I need the small pinion of a fast gear stage in a servo, 20,000 a year. It turns at up to 1,900 rpm on a fixed steel pin of 1.975 mm, in grease.

It stands on a brass thrust face at z 0, 3.4 mm across. From z 0 to 0.9 it carries a separate aluminium wheel, 17.2 mm across, which must turn with it and stay true. The wheel brings in 59 mN·m at stall and up to twice that in a crash. From z 1.4 to 2.5 the pinion drives a 53-tooth wheel of module 0.3, shift −0.33, 9.8 mm away; the ratio is 53:12. Another gear on the same pin rests on its top at z 3.0 and turns at a different speed.

Twelve teeth of module 0.3 follow from the ratio. I shift them outward by 0.5 module, against undercut; that also keeps 0.57 mm of steel between the tooth roots and the 2.0 mm bore.

The wheel has to be driven without a key or glue. The same teeth can do it: they run from end to end, but over the first 0.9 mm the blank is turned down to 3.9 mm, so the teeth there are shortened. A wheel with a matching toothed hole is pressed on this stub and stops against the full teeth, which are 4.48 mm across.

So the piece is simple to make. It is turned from stainless 420 bar, reamed, hobbed in one pass over its whole length of 3.0 mm and hardened to 50 HRC. Its bore has 0.025 mm of play on the pin. Both ends are chamfered by 0.15 mm, since they run against other faces.

CAD program (CadQuery, mm):

```python
"""First pinion."""

from math import acos, cos, degrees, radians, sin, tan
import cadquery as cq

MODULE, TEETH, SHIFT, TIP_D, THINNING, ROOT_H = 0.3, 12, 0.5, 4.48, 0.025, 0.3
PRESSURE_ANGLE = 20
STUB_D = 3.9
EDGE = 0.15  # chamfer of the small turned pieces
STOREY_GAP = 0.5
GEAR1_Z, WHEEL1_T = -0.5, 0.9
GEAR2_Z = GEAR1_Z + WHEEL1_T + STOREY_GAP
WHEEL2_T = 1.1
GEAR3_Z = GEAR2_Z + WHEEL2_T + STOREY_GAP
PINION1_H = GEAR3_Z - GEAR1_Z
MIDDLE_BORE = 2


def polar(r, angle):
    return r * cos(radians(angle)), r * sin(radians(angle))


def turned(outline):
    """The solid about Z whose half section runs through these (diameter, z)."""
    return (
        cq.Workplane("XZ")
        .polyline([(d / 2, z) for d, z in outline])
        .close()
        .revolve(360, (0, 0, 0), (0, 1, 0))
    )


def half_tooth(r):
    """Half the angle that an involute tooth takes up at radius r."""
    pressure = radians(PRESSURE_ANGLE)
    roll = acos(min(1, MODULE * TEETH / 2 * cos(pressure) / r))
    at_pitch = (radians(90) + 2 * SHIFT * tan(pressure) - THINNING / MODULE) / TEETH
    return degrees(at_pitch + tan(pressure) - pressure - tan(roll) + roll)


def flank_radii(r0, r1):
    return [r0 + (r1 - r0) * share for share in (0, 0.15, 0.4, 0.7, 1)]


def tooth_gap(height):
    """One gap of the spur gear, on +x, with a round root."""
    root = MODULE * (TEETH / 2 - 1.25 + SHIFT)
    half_pitch = 180 / TEETH
    flank = [polar(r, half_pitch - half_tooth(r)) for r in flank_radii(root + ROOT_H * MODULE, TIP_D / 2 + 0.02)]
    other = [(x, -y) for x, y in flank]
    return (
        cq.Workplane("XY")
        .moveTo(*flank[0])
        .spline(flank[1:], includeCurrent=True)
        .lineTo(TIP_D / 2 + MODULE, 0)
        .lineTo(*other[-1])
        .spline(other[-2::-1], includeCurrent=True)
        .threePointArc((root, 0), flank[0])
        .close()
        .extrude(height)
    )


def chamfered(d, height):
    return [(d - 2 * EDGE, 0), (d, EDGE), (d, height - EDGE), (d - 2 * EDGE, height)]


def bore_outline(top, foot, d, finished_d):
    """A bore from the top down, with the lead-ins of the finished bore at both ends."""
    mouth = finished_d + 2 * EDGE
    lead_in = (mouth - d) / 2
    return [(mouth, top), (d, top - lead_in), (d, foot + lead_in), (mouth, foot)]


PINION1_OUTLINE = [*chamfered(STUB_D, PINION1_H)[:2], (STUB_D, WHEEL1_T), (TIP_D, WHEEL1_T), *chamfered(TIP_D, PINION1_H)[2:]]

piece = turned(PINION1_OUTLINE + bore_outline(PINION1_H, 0, MIDDLE_BORE, MIDDLE_BORE))

# a tooth stands on +x
gap = tooth_gap(PINION1_H)
for i in range(TEETH):
    piece = piece.cut(gap.rotate((0, 0, 0), (0, 0, 1), (i + 0.5) * 360 / TEETH))

result = piece
```
